Design the trailing stop that lets a robot's turntable swing half a turn each way, yet no further than 182°. It hangs under the turntable from two shoulder screws with 20 mm shoulders and 30 mm heads. They stand 258 mm from the swing axis, 18° either side of the part's middle, with 19.8 mm between the turntable's face and the heads. A fixed block opposite the zero position carries two buffers, 50 mm in diameter and centred 327 mm from the axis. Their faces lie 40 mm either side of the block's centre line. First contact comes at 168°; the part must then slip by 14° and hold. The drive can push with 7 kN m. A reducer of 232 mm radius turns inside it. The place is dry but dusty, and 200 a year are wanted.

At 327 mm radius, 7 kN m is a push of 21 kN, and the same edges slide and strike for years. I laser-cut the part from wear steel of 450 HB.

It is a ring segment from 235 to 292 mm radius, so it clears the reducer by 3 mm. Two curved slots, 20.8 mm wide, let it slip 14° either way on the shoulders. Its tip reaches out to 364 mm, past the buffers' outer edge. The tip's flanks are flared by 12°, so that each lies flat on its buffer at the moment of contact.

Where the tip leaves the ring it is 42 mm wide. The push bends it there with 21.4 kN × 35 mm, which gives about 130 MPa, low for this steel.

Both faces are ground to 19.2 mm. That leaves 0.6 mm of play under the heads, which the tolerance of rolled plate could otherwise use up.

The model, in CadQuery:

```python
"""Swing cam. The tip is flared, so that its flanks meet the pads squarely."""

import math
import cadquery as cq


def polar(radius, angle, centre=(0, 0)):
    return centre[0] + radius * math.cos(math.radians(angle)), centre[1] + radius * math.sin(math.radians(angle))


def radial(points, angle, centre=(0, 0)):
    """An outline given along and across a ray from the centre."""
    return [(*polar(across, angle + 90, polar(along, angle, centre)), *rest) for along, across, *rest in points]


class STOP_BLOCK:
    head = (30, 54)


STOP_PAD = (50, 25)


class CAM:
    inner = 235
    outer = 292
    tip = 364
    span = 38
    flare = 12
    thick = 19.2
    slot_r = 258
    slot_wide = 20.8
    travel = 14
    slots = (162, 198)


pad_face = STOP_BLOCK.head[0] / 2 + STOP_PAD[1]
flank = radial([(CAM.slot_r, -pad_face), (CAM.tip, -pad_face)], 180 + CAM.flare)

tip = cq.Workplane("XY").polyline([(x, -y) for x, y in flank] + flank[::-1]).close().extrude(CAM.thick)
cam = (
    cq.Workplane("XY")
    .moveTo(*polar(CAM.inner, 180 - CAM.span))
    .lineTo(*polar(CAM.outer, 180 - CAM.span))
    .threePointArc((-CAM.outer, 0), polar(CAM.outer, 180 + CAM.span))
    .lineTo(*polar(CAM.inner, 180 + CAM.span))
    .threePointArc((-CAM.inner, 0), polar(CAM.inner, 180 - CAM.span))
    .close()
    .extrude(CAM.thick)
    .union(tip)
    .edges("|Z")
    .fillet(10)
)

half = CAM.slot_wide / 2
for angle in CAM.slots:
    start, end = angle - CAM.travel, angle + CAM.travel
    slot = (
        cq.Workplane("XY")
        .moveTo(*polar(CAM.slot_r - half, start))
        .threePointArc(polar(CAM.slot_r - half, angle), polar(CAM.slot_r - half, end))
        .threePointArc(radial([(CAM.slot_r, half)], end)[0], polar(CAM.slot_r + half, end))
        .threePointArc(polar(CAM.slot_r + half, angle), polar(CAM.slot_r + half, start))
        .threePointArc(radial([(CAM.slot_r, -half)], start)[0], polar(CAM.slot_r - half, start))
        .close()
        .extrude(CAM.thick)
    )
    cam = cam.cut(slot)

result = cam
```
